A hand tiller steers a pallet-wrapping cart and swings 60 degrees forward. Two equal side pieces join its tube to its pivot. Sizes are from the pivot's axis, with the tiller upright.

- Pivot: a fixed bush, 17.9 mm across, on each side. It stands out 5 mm from the pivot's support and ends in a 26 mm flange.
- A 12 mm cross bar, 52 mm straight above the pivot, joins both pieces. It takes the return springs and meets the stops.
- The tube is 80 mm wide and 40 deep. Its foot is 70 mm up, and its rear face 38 mm forward.
- A pad across the tube's front has its back face 78 mm forward, and runs from 28 to 173 mm up. The pieces join to it.
- Sideways room: between 39.5 and 46.5 mm from the middle, from the pivot's supports to the springs.
- Load: 250 N by hand, 920 mm from the pivot, against a stop.
- 1000 a year.

Only 7 mm is free between the pivot's supports and the springs, and 5 mm under the bush's flange, so this wants to be a flat plate. I take 4 mm S235, cut by laser. With its inner face at 40.2 mm, it clears the supports by 0.7 mm, the bushes' flanges by 0.3 mm and the springs by 2.3 mm.

The hand gives 250 N x 0.92 m = 230 N m. At the cross bar's 52 mm that becomes 4.4 kN, or 2.2 kN for each plate. On a 12 mm bar in 4 mm steel the pressure is 46 MPa.

- The pivot hole is 18.1 mm, free on its bush. The bar's hole is 12.2 mm, for welding.
- The front edge is straight over the pad's full 145 mm, which gives a long weld.
- Beside the tube the plate is about 40 mm deep, and below it widens backward to take in both holes.

One profile serves both sides, since the plate is flat. It is powder coated with the welded bracket, with the pivot holes plugged: 0.1 mm of powder on their walls would take up all of the 0.2 mm play on the bush.

The model, in FreeCAD:

```python
"""Tiller fork. X points forward and Y up; the pivot's axis is at (145, 162), not at the origin."""

import math
import FreeCAD as App
import Part
from FreeCAD import Vector


def polar(radius, angle, about=(0, 0)):
    return (about[0] + radius * math.cos(math.radians(angle)), about[1] + radius * math.sin(math.radians(angle)))


def rounded_path(corners):
    """Closed wire of lines and arcs through corners (x, y) or (x, y, radius)."""
    points, turns = [Vector(c[0], c[1], 0) for c in corners], []
    for k, (corner, p) in enumerate(zip(corners, points)):
        if len(corner) < 3:
            turns.append((p, None, p))
            continue
        a = (points[k - 1] - p).normalize()
        b = (points[(k + 1) % len(points)] - p).normalize()
        half, r = a.getAngle(b) / 2, corner[2]
        middle = p + (a + b).normalize() * (r / math.sin(half) - r)
        turns.append((p + a * (r / math.tan(half)), middle, p + b * (r / math.tan(half))))
    edges = []
    for k, (start, middle, end) in enumerate(turns):
        if middle is not None:
            edges.append(Part.Arc(start, middle, end).toShape())
        edges.append(Part.LineSegment(end, turns[(k + 1) % len(turns)][0]).toShape())
    return Part.Wire(edges)


def hole(d, point):
    """Cutter for a hole right through the piece."""
    return Part.makeCylinder(d / 2, BRACKET_THICK + 2, Vector(point[0], point[1], -1))


TILLER_PIVOT = (145, 162)
PIVOT_BUSH = 18
TILLER_BAR_R = 52
TILLER_BAR_ANGLE = 90
TILLER_BAR = polar(TILLER_BAR_R, TILLER_BAR_ANGLE, TILLER_PIVOT)
OVAL = (80, 40)
TILLER_X = 203
BRACKET_THICK = 4
TILLER_PAD = (190, 335)

front, (low, high) = TILLER_X + OVAL[1] / 2, TILLER_PAD
profile = rounded_path([(front, high), (184, high, 4), (180, 262, 30), (126, 218, 20), (106, 128, 20), (146, 108, 20), (front - 8, low), (front, low)])
fork = Part.Face(profile).extrude(Vector(0, 0, BRACKET_THICK))
fork = fork.cut(hole(PIVOT_BUSH + 0.1, TILLER_PIVOT))
fork = fork.cut(hole(12.2, TILLER_BAR))

result = fork
Part.show(result)
```
